A scissor lift for totes has this arm at the outside of its lower stage, one on each side, 2,000 a year. Its three pivots lie in line, 145 mm apart. The foot takes a flanged bush of 20 mm outside diameter, the upper end one of 14 mm, and a pin with a 25 mm seat is pressed into the middle. The pin runs in a spherical bearing, which takes no couple and is centred 10.7 mm inward of the arm's mid-plane. Round that pin a separate steel boss, 38 mm across and 13 mm long, is welded to the outer face with a 3 mm fillet. When the lift is folded, at 8° to the floor, a parallel arm 28 mm deep lies with its centre line 40 mm above. Arm and boss share 26 mm of width. With the whole load over one side, a level force of 7 kN pushes the foot toward the middle, which bears 10 kN, pulsing at each lift.

The boss must be welded on, and the forces pulse, so I use S355 plate. It is laser-cut, ground to 9 mm because the pivots' side clearance depends on it, and its edges are broken on the mill. After welding, the eye is bored, the ends are reamed and the arm is powder-coated.

The arm is 28 mm deep. At the foot, 4 mm remains on each side of the 20 mm bush. That is enough, because the force pushes into the solid arm: the seat bears 7,000/(20 × 9) = 39 MPa.

A 25 mm hole in that width would leave only 1.5 mm a side. The middle therefore swells to an eye of 48 mm, which also gives the 44 mm weld a footing. It can't grow much: folded, it clears the arm above by 2 mm.

Blends of 40 mm radius end 34 mm from the centre. There the bending moment is 7,000 × 145 sin 8° × 111/145 = 108 Nm, or 92 MPa; with 28 MPa of thrust that makes 120 MPa. The pin's 10 kN, 10.7 mm beside the mid-plane, also bends the arm sideways with 107 Nm, about half of it on each side of the eye. Where the blends end, 53.5 × 111/145 = 41 Nm is left on a section modulus of 28 × 9²/6 = 378 mm³, which adds 108 MPa. At its edge the arm therefore sees 228 MPa. S355 yields at 355 MPa, so the arm won't bend for good, with 1.5 in hand. This doesn't prove the life of the weld, or of the arm's edge where the blends end, under the pulsing load, for which no number of lifts is set. That number must be set, and welded arms pulsed as often with 10 kN on the pin, 10.7 mm beside the mid-plane, before the series is cut.

The part in build123d (millimetres):

```python
"""Outer lower arm."""

from collections import namedtuple
from functools import cache
from build123d import *

UP = (0, 0, 1)
ARM_L = 290
ARM_W = 28
ARM_T = 9
EYE_D, EYE_BLEND = 48, 40  # the lower arms swell round the main pins
SEAT_D = 14
Bush = namedtuple("Bush", "bore seat length flange_d flange")
FOOT_BUSH = Bush(18, 20, 12, 26, 1)
MAIN_SEAT_D = 25
DRILL_POINT = 0.3
REAMING_STOCK, BORING_STOCK = 0.5, 0.8
Drilling = namedtuple("Drilling", "at along d depth tap tap_depth sink reamed", defaults=(0, 0, 0, False))


def drilled(d, points, along, depth):
    return [Drilling(p, along, d, depth) for p in points]


def reamed(d, points, along, depth):
    return [h._replace(reamed=True, sink=d + 1) for h in drilled(d, points, along, depth)]


def drillings(holes):
    """What drill, tap and countersink take away."""
    cuts = []
    for h in holes:
        r = h.d / 2
        mouth = [(h.tap / 2, 0), (h.tap / 2, h.tap_depth), (r, h.tap_depth)] if h.tap else [(h.sink / 2, 0), (r, h.sink / 2 - r)] if h.sink else [(r, 0)]
        drill = h.d - REAMING_STOCK * h.reamed
        floor = dict.fromkeys([(r, h.depth), (drill / 2, h.depth), (0, h.depth + DRILL_POINT * drill)])
        cuts.append(Plane(h.at, z_dir=h.along) * turned((0, 0), *mouth, *floor))
    return cuts


@cache
def turned(*profile):
    """A solid of revolution about z from (radius, z) corners."""
    with BuildPart() as solid:
        with BuildSketch(Plane.XZ):
            Polygon(*profile, align=None)
        revolve(axis=Axis.Z)
    return solid.part


def plate(outline, thickness, holes=()):
    with BuildPart() as part:
        extrude(outline, thickness, dir=UP)
        if holes:
            add(drillings(holes), mode=Mode.SUBTRACT)
    return part.part


ARM_HOLES = reamed(SEAT_D, [(x, 0, 0) for x in (-ARM_L / 2, 0, ARM_L / 2)], UP, ARM_T + 2)
LOWER_ARM_HOLES = reamed(FOOT_BUSH.seat, [ARM_HOLES[0].at], UP, ARM_T + 2) + ARM_HOLES[2:]


def lower_arm_outline(seat):
    with BuildSketch() as outline:
        SlotCenterToCenter(ARM_L, ARM_W)
        Circle(EYE_D / 2)
        fillet(outline.vertices().filter_by_position(Axis.X, -EYE_D / 2, EYE_D / 2), EYE_BLEND)
        Circle((seat - BORING_STOCK) / 2, mode=Mode.SUBTRACT)
    return outline.sketch


with BuildPart() as arm:
    add(plate(lower_arm_outline(MAIN_SEAT_D), ARM_T, LOWER_ARM_HOLES))
    Hole(MAIN_SEAT_D / 2)

result = arm.part
```
